We need the fixed half of a lid hinge that also stops the lid at 100° open. Take the pin's axis as datum, y to the rear and z up.

The leaf fixes to a 0.4 mm brass rim, by heat if you like. The rim's rear face is at y = -1.8, its top at z = -0.5 and its lower edge at z = -4.7. A window in it, 21.2 mm wide, runs 2.1 mm down from the top. The rim is a ring that stays open at the middle of this window until the leaf is in; its ends then close from both sides to a 0.1 mm seam, which the leaf has to strap. Behind the window there is room under the rim's web forward to y = -4.8, with the last 0.4 mm rounded, and down to glass at z = -1.95.

The pin is 1.7 mm thick, with a 1.88 mm knurl to grip one end. The lid's knuckle is in the middle, 26.4 mm long and 3.6 mm across. The lid also has two heels, 14.1 to 24.5 mm either side of the middle. With the lid shut, their end faces are at y = 1, from z = 3.5 to 4.4. At the stop they press with 180 N in all.

The rim's side is 58 mm long; stay within 10 mm behind its face. Indoor use, gold look, 20,000 a year.

Pin and stop sit on one piece, so the 180 N couple closes inside it and the rim sees only the lid's tilting moment. The leaf is 0.9 mm brass C260 from a progressive die, 53 mm long.

Two end knuckles of 13.2 mm, with a 1.8 mm bore, leave 0.2 mm of side play for the lid's knuckle. Below them a flat lap is soldered to the rim. A T-shaped key sits in the window; its 24.8 mm head is too wide to pass through, so the rim's open ends are closed over it from both sides. The head then lies under the web and backs up the solder, and the lap straps the seam.

Behind the barrel the strip turns up in a lip and out again in a flat land, tilted to meet the heels square at 100°. The land runs from 3.1 to 5.3 mm off the axis and the heels use 3.5 to 4.4, so small errors keep them on it.

The lip bends most where it leaves the lap: 180 x 4.6 / (53 x 0.9² / 6) = about 115 MPa. Its outer corners are rounded to 2 mm, and it ends 6.8 mm behind the rim.

The model, in FreeCAD:

```python
"""Body leaf."""

from math import cos, radians, sin

import FreeCAD as App
import Part
from FreeCAD import Vector

STRIP = 0.4
STRIP_R = 0.4  # inside radius of the rim's folds
CHANNEL_W = 3.4  # of the rim, from its rear face to its front one
LEAF = 0.9
LEAF_R = 0.8
HINGE_L = 53
MIDDLE_L = 26.4
SIDE_PLAY = 0.2
PIN_D = 1.7
PIN_PLAY = 0.1  # in all three knuckles
CURL = 285
SLOT_W = 0.9  # bend relief
RELIEF_R = 0.4
AXIS_UP = 0.5  # above the rim
OPEN = 100
END_L = (HINGE_L - MIDDLE_L - SIDE_PLAY) / 2
BORE = PIN_D + PIN_PLAY
KNUCKLE_R = BORE / 2 + LEAF
BACK = LEAF / 2 - KNUCKLE_R  # middle of the leaf where it lies on the rim
BEND_ROOT = -KNUCKLE_R - LEAF_R  # where the key runs flat again
KEY_W = 21  # at its neck
KEY_HEAD = HINGE_L - 2 * (END_L + SLOT_W)
KEY_TOP = -AXIS_UP - STRIP
KEY_ROOT = KEY_TOP - LEAF - LEAF_R
KEY_FRONT = STRIP + STRIP_R - CHANNEL_W - KNUCKLE_R
HEEL = 1  # past the pin's axis
LAP_DOWN = 4  # from the axis to the end of the soldered lap
LAND_W = 2.2
LIP_CORNER = 2
LIP_TURN = 270 - OPEN
LIP_R = LEAF_R + LEAF / 2  # middle of both bends
LIP_L = (BACK + LIP_R) * cos(radians(OPEN)) + LAP_DOWN * sin(radians(OPEN)) - HEEL - LEAF - LEAF_R


def polar(start, length, angle):
    return start + Vector(0, length * cos(radians(angle)), length * sin(radians(angle)))


def prism(x, length, start, *steps):
    """Extrude a closed YZ profile along X; a step is a line's end or an arc's (middle, end)."""
    edges = []
    here = start
    for step in steps + (start,):
        if isinstance(step, tuple):
            middle, end = step
            edges.append(Part.Arc(here, middle, end).toShape())
        else:
            end = step
            edges.append(Part.LineSegment(here, end).toShape())
        here = end
    solid = Part.Face(Part.Wire(edges)).extrude(Vector(length, 0, 0))
    solid.translate(Vector(x, 0, 0))
    return solid


def knuckle(x):
    """A curl that leaves its leaf's back heading up, with the leaf below it."""
    end, middle = 180 - CURL, 180 - CURL / 2
    axis = Vector(0, 0, 0)
    return prism(
        x,
        END_L,
        Vector(0, -KNUCKLE_R, -LAP_DOWN),
        Vector(0, -KNUCKLE_R, 0),
        (polar(axis, KNUCKLE_R, middle), polar(axis, KNUCKLE_R, end)),
        polar(axis, BORE / 2, end),
        (polar(axis, BORE / 2, middle), Vector(0, -BORE / 2, 0)),
        Vector(0, -BORE / 2, -LAP_DOWN),
    )


relief = KEY_ROOT - SLOT_W / 2

# Lap, stop lip and land
turn = Vector(0, BACK + LIP_R, -LAP_DOWN)  # centres of the two bends
shoulder = polar(polar(turn, LIP_L, LIP_TURN - 90), 2 * LIP_R, LIP_TURN - 180)
under = polar(shoulder, LEAF_R, LIP_TURN - 90)
top = polar(shoulder, LEAF_R + LEAF, LIP_TURN - 90)
turn_middle = 180 + LIP_TURN / 2
shoulder_middle = LIP_TURN - 45
leaf = prism(
    -HINGE_L / 2,
    HINGE_L,
    Vector(0, -KNUCKLE_R, relief),
    Vector(0, -KNUCKLE_R, -LAP_DOWN),
    (polar(turn, LEAF_R + LEAF, turn_middle), polar(turn, LEAF_R + LEAF, LIP_TURN + 180)),
    polar(shoulder, LEAF_R, LIP_TURN),
    (polar(shoulder, LEAF_R, shoulder_middle), under),
    polar(under, LAND_W, LIP_TURN - 180),
    polar(top, LAND_W, LIP_TURN - 180),
    top,
    (polar(shoulder, LEAF_R + LEAF, shoulder_middle), polar(shoulder, LEAF_R + LEAF, LIP_TURN)),
    polar(turn, LEAF_R, LIP_TURN + 180),
    (polar(turn, LEAF_R, turn_middle), Vector(0, -BORE / 2, -LAP_DOWN)),
    Vector(0, -BORE / 2, relief),
)
land_end = max(leaf.Faces, key=lambda face: face.CenterOfMass.y)
corners = [edge for edge in land_end.Edges if abs(edge.Length - LEAF) < 1e-5]
leaf = leaf.makeFillet(LIP_CORNER, corners)

# End knuckles
knuckles = [knuckle(-HINGE_L / 2), knuckle(HINGE_L / 2 - END_L)]

# Key and its head
bend = Vector(0, BEND_ROOT, KEY_ROOT)
neck = prism(
    -KEY_W / 2,
    KEY_W,
    Vector(0, -KNUCKLE_R, -LAP_DOWN),
    Vector(0, -KNUCKLE_R, KEY_ROOT),
    (polar(bend, LEAF_R, 45), Vector(0, BEND_ROOT, KEY_TOP - LEAF)),
    Vector(0, KEY_FRONT, KEY_TOP - LEAF),
    Vector(0, KEY_FRONT, KEY_TOP),
    Vector(0, BEND_ROOT, KEY_TOP),
    (polar(bend, LEAF_R + LEAF, 45), Vector(0, -BORE / 2, KEY_ROOT)),
    Vector(0, -BORE / 2, -LAP_DOWN),
)
head = Part.makeBox(
    KEY_HEAD, BEND_ROOT - KEY_FRONT, LEAF, Vector(-KEY_HEAD / 2, KEY_FRONT, KEY_TOP - LEAF)
)
leaf = leaf.multiFuse(knuckles + [neck, head]).removeSplitter()
corners = [
    edge
    for edge in leaf.Edges
    if abs(edge.CenterOfMass.z - relief) < 1e-5 and abs(edge.Length - LEAF) < 1e-5
]
leaf = leaf.makeFillet(RELIEF_R, corners)

result = leaf
Part.show(result)
```
